- Half the housing of an air-driven vane actuator; 20,000 a year.
- Datum: split plane z = 0, shaft axis; port toward +Y.
- Chamber: 57 bore, end wall z = 21, corners R3; mouth 0.4 wider in radius, tapering out by z = 3.
- From the chamber side: bearing 24 x 6 from z = 25; against it a ring 24.4 x 0.8, then an O-ring of 2.5 cord on a 20.2 collar. A 12 shaft passes out.
- Two 4 mm stopper pins at x ±8, y 21, reaching z = 23.9; located here.
- Other half: four M6 screws on 55 x 55, reaching z = 10.3; two 4 mm dowels on a 71 circle at 34° and 214° from +X, 5 deep; O-ring 60 x 1.5, housed here.
- Customer: face z = 35, pilot 25 h9 x 3, six M6 on a 50 circle, first at +Y; M6 through bolts at x ±17, y ±33; Rc 1/8 port at x 6.5, z 9.
- 1.0 MPa, proof 1.5; bearing load 1,375 N.

The half must hold air and keep bearing and chamber in line. I cast it in A356-T6 in a gravity die. Round the bearing the boss stays 12 to 13 mm thick between its slots, and a riser can feed that.

Split face, chamber, gland and bearing seat are turned in one chucking. The gland is 24.6 across, which squeezes the 2.5 cord by 12% and lets the bearing pass. A groove 2 wide and 1.15 deep squeezes the 1.5 cord by 23%.

Six slots lighten the boss. Four are 10 deep and leave a 4 mm end wall. The two over the stopper's pins stop at 7.5, leaving 3 mm behind the 3.5 deep pin holes. Those holes are 4.04, a close slip fit, since this half locates the stopper.

Corner pockets start at z = 14, so the screw threads run right through and still give the screws their full 10.3 mm. The block has 1° of draft outside and the boss 2°.

CAD program (CadQuery, mm):

```python
"""Body A. Long-shaft half: groove of the body O-ring, tight dowel holes and the threads of the body screws."""

from math import acos, cos, radians, sin, tan
import cadquery as cq

WIDTH, HEIGHT = 67, 78
HALF_LENGTH = 24
CORNER_R = 6
DRAFT = 1
UPRIGHT_R, EDGE_R, BLEND_R = 1.3, 0.7, 0.8
PAD_W, PAD_SLOPE = 46, 7
POCKET_Z, POCKET_R, POCKET_FLARE, POCKET_BEVEL = 14, 6.1, 10, 1.4
POCKET_LAND_X, POCKET_LAND_SLOPE = 22.5, 8  # the narrow flat between a screw pocket and the pad's side
NOTCH_Z, NOTCH_W, NOTCH_DEPTH, NOTCH_SLOPE, NOTCH_BEVEL = 18, 15.5, 6.3, 20, 1.3
RECESS_DRAFT = 2
BOSS_D, BOSS_Z, BOSS_DRAFT, BOSS_R = 60, 35, 2, 0.8
PILOT_D, PILOT_Z, PILOT_R = 24.98, 38, 0.5  # 25 h9
SHAFT_HOLE_D = 13
SLOT_R_IN, SLOT_R_OUT, SLOT_ANGLE, SLOT_CORNER_R, SLOT_EDGE = 21, 26, 32, 1.2, 0.3
SLOT_DEPTH, CORE_DRAFT = 10, 3
SLOT_ANGLES = (0, 180, 240, 300)
TOP_SLOT_ANGLES, TOP_CORE_DEPTH = (60, 120), 7.5  # the cores over the stopper's dowels stop short and leave a wall of 3
THREAD_D, THREAD_PITCH, THREAD_SINK_D = 6, 1, 6.6  # M6
TAP_DRILL_D = THREAD_D - THREAD_PITCH
FACE_PCD, FACE_HOLES = 50, 6
FACE_THREAD_DEPTH, FACE_DRILL_DEPTH = 9, 10.6
MOUNT_D, MOUNT_X, MOUNT_Y = 6.5, 34, 66  # through holes for M6 bolts
SCREW_PITCH = WIDTH - 2 * CORNER_R
LEAD_IN = 0.3
PORT_PITCH = 18
PORT_OFFSET = 6.5  # leaves 2.4 between the thread and the mounting hole
PORT_THREAD_D = 9.728
PORT_DRILL_D, PORT_SINK_D, PORT_DRILL_DEPTH = 8.4, 10.4, 14  # drilled right through into the chamber
PORT_THREAD_DEPTH = 10.5  # tip to gauge plane of a short Rc 1/8 tap, which leaves 8.2 of full thread
BORE_D, CHAMBER_Z, CHAMBER_R = 57, 21, 3  # 13.2 cm3 a radian
BORE_LEAD, BORE_LEAD_LENGTH = 0.4, 3  # the mouth is wider than the seals, and both are crowned to fill it
GLAND_D = 24.6
BEARING_D = 24
BEARING_W = 6
BEARING_Z = 25
SEAT_D = BEARING_D - 0.01  # M7, a light press: the shoulders of seat and shaft hold the bearing
RELIEF_D, RELIEF_DEPTH = 20, 0.5  # the shoulder touches the outer ring only
BODY_RING_BORE = 60
BODY_GLAND_W = 2
BODY_GLAND_DEPTH = 1.15
DOWEL_PITCH, DOWEL_Y = 16, 21  # two in each end of the stopper
SPLIT_DOWEL_PCD, SPLIT_DOWEL_ANGLE = 71, 34  # two across the split, which line up the bores
DOWEL_SLIP_D, DOWEL_SLIP_DEPTH = 4.04, 3.5
DOWEL_PRESS_D = 3.98
DOWEL_PRESS_DEPTH = 5.5


def slope(degrees):
    return tan(radians(degrees))


def corner(wire, place):
    """The wire's vertex nearest to a point."""
    return min(wire.Vertices(), key=lambda v: (v.Center() - cq.Vector(*place)).Length)


def rounded(wire, radius, places):
    """The wire with fillets at the corners nearest to these points."""
    return wire.fillet2D(radius, [corner(wire, place) for place in places])


def profile(wire, plane="XY"):
    """A workplane with the wire ready to extrude or revolve."""
    return cq.Workplane(plane).add(wire).toPending()


def block_outline():
    """The block's section at the split: a square with a pad above and below."""
    side, top = WIDTH / 2, HEIGHT / 2
    pad_root = PAD_W / 2 + (top - side) * slope(PAD_SLOPE)
    upper = [(side, side), (pad_root, side), (PAD_W / 2, top), (-PAD_W / 2, top), (-pad_root, side), (-side, side)]
    lower = [(-x, -y) for x, y in upper]
    outline = cq.Workplane("XY").polyline(upper + lower).close().val()
    outline = rounded(outline, CORNER_R, [upper[0], upper[-1], lower[0], lower[-1]])
    return rounded(outline, UPRIGHT_R, upper[1:-1] + lower[1:-1])


def pocket_outline():
    """The floor of the screw pocket at +X, +Y: round behind the head, bevelled where it opens to the side."""
    centre, side, far = SCREW_PITCH / 2, WIDTH / 2, HEIGHT / 2 + CORNER_R
    foot = (centre - POCKET_R * sin(radians(POCKET_FLARE)), centre - POCKET_R * cos(radians(POCKET_FLARE)))
    bevel = (side - POCKET_BEVEL, foot[1] - (side - POCKET_BEVEL - foot[0]) * slope(POCKET_FLARE))
    # where the land's line meets the round
    lean = radians(POCKET_LAND_SLOPE)
    angle = lean + acos((centre - POCKET_LAND_X) * cos(lean) / POCKET_R)
    land = (centre - POCKET_R * cos(angle), centre + POCKET_R * sin(angle))
    corners = [bevel, (far, bevel[1] + bevel[0] - far), (far, far),
               (POCKET_LAND_X + (far - centre) * slope(POCKET_LAND_SLOPE), far), land]
    outline = cq.Workplane("XY").moveTo(*foot)
    for point in corners:
        outline = outline.lineTo(*point)
    outline = outline.threePointArc((centre - POCKET_R, centre), foot).close().val()
    return rounded(outline, UPRIGHT_R, corners)


def notch_outline():
    """The floor of the notch in the upper pad."""
    roof, mouth = ((NOTCH_W / 2 - depth * slope(NOTCH_SLOPE), HEIGHT / 2 - depth) for depth in (NOTCH_DEPTH, NOTCH_BEVEL))
    flank = [roof, mouth, (mouth[0] + NOTCH_DEPTH, mouth[1] + NOTCH_DEPTH)]
    points = flank + [(-x, y) for x, y in reversed(flank)]
    return rounded(cq.Workplane("XY").polyline(points).close().val(), UPRIGHT_R, points)


def recess(outline, floor):
    """A pocket or notch from its floor up through the land, drafted, with a blend round the floor."""
    return (
        profile(outline)
        .extrude(HALF_LENGTH + 1 - floor, taper=-RECESS_DRAFT)
        .faces("<Z").edges().fillet(BLEND_R)
        .translate((0, 0, floor))
    )


def block():
    """The block of one half, with four screw pockets and two notches."""
    pocket, notch = recess(pocket_outline(), POCKET_Z), recess(notch_outline(), NOTCH_Z)
    # leans in from the split by the casting's draft
    part = profile(block_outline()).extrude(HALF_LENGTH, taper=DRAFT)
    for core in (pocket, pocket.mirror("YZ"), notch):
        part = part.cut(core).cut(core.rotate((0, 0, 0), (0, 0, 1), 180))
    return part.faces(">Z").edges().fillet(EDGE_R)


def boss():
    """The round boss and its pilot."""
    root, pilot = BOSS_D / 2, PILOT_D / 2
    rim = root - (BOSS_Z - HALF_LENGTH) * slope(BOSS_DRAFT)
    foot = root + 1.5 * BOSS_R
    section = (
        cq.Workplane("XZ")
        .polyline([(0, HALF_LENGTH - 1), (foot, HALF_LENGTH - 1), (foot, HALF_LENGTH), (root, HALF_LENGTH), (rim, BOSS_Z),
                   (pilot, BOSS_Z), (pilot, PILOT_Z), (0, PILOT_Z)])
        .close()
        .val()
    )
    section = rounded(section, BOSS_R, [(root, 0, HALF_LENGTH), (rim, 0, BOSS_Z)])
    section = rounded(section, PILOT_R, [(pilot, 0, BOSS_Z), (pilot, 0, PILOT_Z)])
    return profile(section, "XZ").revolve(360, (0, 0, 0), (0, 1, 0))


def slot_core(depth):
    """One curved lightening slot in the boss, about +X, with a flared mouth."""
    c, s = cos(radians(SLOT_ANGLE / 2)), sin(radians(SLOT_ANGLE / 2))
    sector = (
        cq.Workplane("XY")
        .moveTo(SLOT_R_IN * c, -SLOT_R_IN * s)
        .lineTo(SLOT_R_OUT * c, -SLOT_R_OUT * s)
        .threePointArc((SLOT_R_OUT, 0), (SLOT_R_OUT * c, SLOT_R_OUT * s))
        .lineTo(SLOT_R_IN * c, SLOT_R_IN * s)
        .threePointArc((SLOT_R_IN, 0), (SLOT_R_IN * c, -SLOT_R_IN * s))
        .close()
        .val()
    )
    outline = sector.fillet2D(SLOT_CORNER_R, sector.Vertices())
    core = profile(outline).extrude(SLOT_EDGE - depth, taper=CORE_DRAFT).faces("<Z").edges().fillet(PILOT_R)
    mouth = profile(outline).extrude(SLOT_EDGE, taper=-45)
    return core.union(mouth).translate((0, 0, BOSS_Z - SLOT_EDGE))


def chamber():
    """The turned room in one half: chamber, shaft gland, bearing seat and shaft hole."""
    bore, gland, seat, relief, way_out = BORE_D / 2, GLAND_D / 2, SEAT_D / 2, RELIEF_D / 2, SHAFT_HOLE_D / 2
    floor = BEARING_Z + BEARING_W
    section = (
        cq.Workplane("XZ")
        .polyline([(0, 0), (bore + BORE_LEAD, 0), (bore, BORE_LEAD_LENGTH), (bore, CHAMBER_Z),
                   (gland + LEAD_IN, CHAMBER_Z), (gland, CHAMBER_Z + LEAD_IN),
                   (gland, BEARING_Z), (seat, BEARING_Z + LEAD_IN), (seat, floor), (relief, floor), (relief, floor + RELIEF_DEPTH),
                   (way_out, floor + RELIEF_DEPTH), (way_out, PILOT_Z), (0, PILOT_Z)])
        .close()
        .val()
    )
    section = rounded(section, CHAMBER_R, [(bore, 0, CHAMBER_Z)])
    return profile(section, "XZ").revolve(360, (0, 0, 0), (0, 1, 0))


body = block().union(boss()).cut(chamber())

# four deep slots, and two shallow ones at the top
for angles, depth in ((SLOT_ANGLES, SLOT_DEPTH), (TOP_SLOT_ANGLES, TOP_CORE_DEPTH)):
    core = slot_core(depth)
    for angle in angles:
        body = body.cut(core.rotate((0, 0, 0), (0, 0, 1), angle))

# threads in the boss's face
face = cq.Workplane("XY", origin=(0, 0, BOSS_Z))
body = (
    body.copyWorkplane(face)
    .polarArray(FACE_PCD / 2, 90, 360, FACE_HOLES)
    .cskHole(THREAD_D, THREAD_SINK_D, 90, FACE_THREAD_DEPTH)
    .copyWorkplane(face)
    .polarArray(FACE_PCD / 2, 90, 360, FACE_HOLES)
    .hole(TAP_DRILL_D, FACE_DRILL_DEPTH)
)

# mounting holes
body = (
    body.copyWorkplane(cq.Workplane("XY", origin=(0, 0, HALF_LENGTH)))
    .rarray(MOUNT_X, MOUNT_Y, 2, 2)
    .cskHole(MOUNT_D, MOUNT_D + 2 * LEAD_IN, 90, HALF_LENGTH)
)

# the stopper's dowels, up from the chamber's floor
body = (
    body.copyWorkplane(cq.Workplane("YX", origin=(0, 0, CHAMBER_Z)))
    .pushPoints([(DOWEL_Y, -DOWEL_PITCH / 2), (DOWEL_Y, DOWEL_PITCH / 2)])
    .cskHole(DOWEL_SLIP_D, DOWEL_SLIP_D + 2 * LEAD_IN, 90, DOWEL_SLIP_DEPTH)
)

# the side port, from just outside its mouth
port = cq.Workplane("ZX", origin=(PORT_OFFSET, HEIGHT / 2 - PORT_PITCH / 2 * slope(DRAFT) + LEAD_IN, PORT_PITCH / 2))
body = (
    body.copyWorkplane(port)
    .cskHole(PORT_THREAD_D, PORT_SINK_D + 2 * LEAD_IN, 90, PORT_THREAD_DEPTH + LEAD_IN)
    .copyWorkplane(port)
    .hole(PORT_DRILL_D, PORT_DRILL_DEPTH + LEAD_IN)
)

# groove of the body O-ring
body = body.cut(
    cq.Workplane("XY")
    .circle(BODY_RING_BORE / 2 + BODY_GLAND_W)
    .circle(BODY_RING_BORE / 2)
    .extrude(BODY_GLAND_DEPTH)
)

# dowels and body screws, up from the split
split = cq.Workplane("YX")
body = (
    body.copyWorkplane(split)
    .polarArray(SPLIT_DOWEL_PCD / 2, 90 - SPLIT_DOWEL_ANGLE, 360, 2)
    .cskHole(DOWEL_PRESS_D, DOWEL_PRESS_D + 2 * LEAD_IN, 90, DOWEL_PRESS_DEPTH)
    .copyWorkplane(split)
    .rarray(SCREW_PITCH, SCREW_PITCH, 2, 2)
    .cskHole(THREAD_D, THREAD_SINK_D, 90, POCKET_Z)
)

result = body
```
